In a drone's camera gimbal this part links the yaw motor to the roll motor; 120 a year. The datum is the camera's centre, z up, y to the rear. The yaw motor turns about z; its lower face, at z = 72.5, drives the part. The roll motor turns about y, and its fixed face at y = 88 sits on the part. Both are 35 mm across and 22 mm long, with four M2.5 screws on a 19 mm circle. The camera and its yoke, 0.4 kg, sweep a 68 mm radius. Three pairs of 0.9 mm cables lead from the yaw shaft to behind the roll motor, out of sight, where a cap with a 31 mm spigot closes the end. There one pair plugs into the motor's fixed face at x = 12.5, z = 0, and the other two run on through its 7 mm hollow shaft. A fixed 3 mm pin, 23 mm in front of the yaw axis and down to z = 90.5, must stop yaw at ±155 degrees; a roll stop pin stands 24 mm above the roll axis, its tip at y = 60.

The cables need a closed, curved way through a curved arm. Sintered PA12 makes that in one piece, and 120 a year wouldn't repay a mould with such a core.

The arm bows round the swept space at 68.7 mm and is 22 mm wide, about 21 mm deep at its middle, with a 5 mm tunnel inside. At a 2 g landing 7.8 N acts some 60 mm away, about 0.5 N m; that is under 1 MPa, so the depth serves stiffness.

Under the yaw motor only 4 mm remain above the sweep. The screw heads sink into this floor and leave 2.5 mm under them, and a shallow channel leads the cables to the tunnel. The roll motor sits in a cup with a 3 mm wall behind it, and a chamber beyond for a loose turn of cable. Between the cup's upper rear corner and the bow's back lie only 5.8 mm. A 5 mm tunnel with 2 mm of wall outside it cuts 1.2 mm into the cup there, and the motor's rim stands 1 mm into it, where it can chafe the cables. So the tunnel swings outward and leaves 1.2 mm of wall at that corner, and a round bead along the bow's back, up to 2.3 mm high, keeps 1.5 mm outside it.

A lug behind the yaw axis, about 42 degrees wide, meets the fixed pin at both ends of travel.

CAD program (FreeCAD, mm):

```python
"""Yaw arm."""

import math
import FreeCAD as App
import Part
from FreeCAD import Vector

CLEAR = {2: 2.4, 2.5: 2.9, 3: 3.4, 4: 4.5, 5: 5.5, 6: 6.6}
BOND = 0.1  # a glue line
THIN = 1.5
PIN_D = 3  # dowels ISO 2338
RAIL_Z = 426
CLAMP_FOOT = 9
PAYLOAD_Z = RAIL_Z - CLAMP_FOOT - THIN
POST_H = 20
DAMPER_H = 10
CRADLE_Z = PAYLOAD_Z - POST_H - THIN
GIMBAL_Z = CRADLE_Z + THIN + DAMPER_H
BALL_Z = 311
DRIVE_D, DRIVE_H, DRIVE_PCD, DRIVE_BORE, DRIVE_WALL = 35, 22, 19, 7, 3
BOSS_D = 38
TUNNEL_D = 5
ROLL_Y, YAW_Z = 66, GIMBAL_Z - BALL_Z - DRIVE_H
SWING_R = 68.5
ROLL_END = ROLL_Y + DRIVE_H + 9
YAW_TUNNEL = [(16, 71.5), (68, 55), (ROLL_END - 3.5, 10)]  # swings clear of the roll motor's cup
TRIM_BORE = 31
YAW_RANGE = 150
OVERRUN = 5
STOP_PIN_L = 10
STOP_HOLE = PIN_D + BOND
YAW_STOP_R = 23
ROLL_STOP_R = 24
PORT_R = 12.5
PORT_D = 4
TO_Y = App.Rotation(Vector(1, 0, 0), -90)


def rod(d, z0, z1, *places):
    """A round boss, or a bore, from z0 to z1 at each place."""
    shape = Part.makeCylinder(d / 2, z1 - z0, Vector(0, 0, z0))
    return [shape.transformed(p.toMatrix()) for p in places or [App.Placement()]]


def block(w, l, z0, z1, y, r):
    """A block w by l with upright corners of radius r, from z0 to z1, centred at y."""
    shape = Part.makeBox(w, l, z1 - z0, Vector(-w / 2, y - l / 2, z0))
    upright = [e for e in shape.Edges if e.BoundBox.ZLength > (z1 - z0) / 2]
    return shape.makeFillet(r, upright)


def polar(r, angle):
    return Vector(r * math.cos(math.radians(angle)), r * math.sin(math.radians(angle)), 0)


def circle_of(pcd, count=4, start=45):
    return [polar(pcd / 2, start + 360 / count * i) for i in range(count)]


def spots(points, at):
    return [at * App.Placement(p, App.Rotation()) for p in points]


YAW_DRIVE = App.Placement(Vector(0, 0, YAW_Z), App.Rotation())
ROLL_DRIVE = App.Placement(Vector(0, ROLL_Y, 0), TO_Y)
DRIVE_HOLES = circle_of(DRIVE_PCD)
ROLL_STOP = App.Placement(Vector(0, 60, ROLL_STOP_R), TO_Y)
ROLL_PORT = ROLL_DRIVE * App.Placement(Vector(PORT_R, 0, DRIVE_H), App.Rotation())


def yaw_lug_profile():
    """The part of the stop pin's circle that the pin can't reach."""
    half = 180 - YAW_RANGE - OVERRUN - math.degrees(math.asin(PIN_D / 2 / YAW_STOP_R))
    outer, inner = YAW_STOP_R + 2.5, YAW_STOP_R - 2.5
    a, b = 90 - half, 90 + half
    return Part.Face(Part.Wire([
        Part.Arc(polar(outer, a), polar(outer, 90), polar(outer, b)).toShape(),
        Part.makeLine(polar(outer, b), polar(inner, b)),
        Part.Arc(polar(inner, b), polar(inner, 90), polar(inner, a)).toShape(),
        Part.makeLine(polar(inner, a), polar(outer, a)),
    ]))


# the bow, drawn on its side at x = -11
swing = SWING_R + 0.2
tip = Vector(-11, ROLL_END - 0.5, 8)
foot = Vector(-11, math.sqrt(swing**2 - 8**2), 8)
crown = Vector(-11, 0, swing)
back = Vector(-11, 0, YAW_Z + 5)
shoulder = Vector(-11, 20, YAW_Z + 5)
middle = Vector(-11, swing * math.cos(math.pi / 4), swing * math.sin(math.pi / 4))
profile = Part.Wire([
    Part.makeLine(tip, foot),
    Part.Arc(foot, middle, crown).toShape(),
    Part.makeLine(crown, back),
    Part.makeLine(back, shoulder),
    Part.Arc(shoulder, Vector(-11, 71, 55), tip).toShape(),
])
bow = Part.Face(profile).extrude(Vector(22, 0, 0))
bow = bow.makeFillet(3, [e for e in bow.Edges if isinstance(e.Curve, Part.Circle) and e.Length > 60])

way_down = Part.Arc(*[Vector(0, y, z) for y, z in YAW_TUNNEL]).toShape()


def tunnel(r):
    """A round bar of radius r along the way down."""
    start = Vector(0, *YAW_TUNNEL[0])
    mouth = Part.makeCircle(r, start, way_down.tangentAt(way_down.FirstParameter))
    angle = math.degrees(way_down.Length / way_down.Curve.Radius)
    return Part.Face(Part.Wire([mouth])).revolve(way_down.Curve.Center, Vector(-1, 0, 0), angle)


lug = yaw_lug_profile().translated(Vector(0, 0, YAW_Z + 6)).extrude(Vector(0, 0, DRIVE_H - 7))
p = bow.multiFuse([
    *rod(BOSS_D + 1, SWING_R, YAW_Z + 6),
    block(23, 16, YAW_Z - 2, YAW_Z + 6, YAW_STOP_R - 4, r=2),
    lug,
    *rod(BOSS_D + 1, DRIVE_H - 10, ROLL_END - ROLL_Y, ROLL_DRIVE),
    tunnel(TUNNEL_D / 2 + THIN),  # a bead keeps the tunnel closed at the bow's back
]).removeSplitter()

cuts = [
    *rod(DRIVE_D + 1, 0, DRIVE_H, YAW_DRIVE, ROLL_DRIVE),
    *rod(BOSS_D + 2, -20, DRIVE_H - 10, ROLL_DRIVE),
    *rod(TRIM_BORE, DRIVE_H + DRIVE_WALL, 40, ROLL_DRIVE),
    *rod(DRIVE_BORE + 1, 0, 40, ROLL_DRIVE),
    *rod(CLEAR[2.5], -6, 30, *spots(DRIVE_HOLES, YAW_DRIVE), *spots(DRIVE_HOLES, ROLL_DRIVE)),
    *rod(5.4, -8, -2.5, *spots(DRIVE_HOLES, YAW_DRIVE)),
    *rod(STOP_HOLE, 0, STOP_PIN_L, ROLL_STOP),
    *rod(PORT_D, 0, DRIVE_WALL, ROLL_PORT),
    block(5, 26, YAW_Z - 2.8, YAW_Z, 10, r=2),  # the leads' way under the yaw motor
    tunnel(TUNNEL_D / 2),
]
for c in cuts:
    p = p.cut(c)

result = p.removeSplitter()
Part.show(result)
```
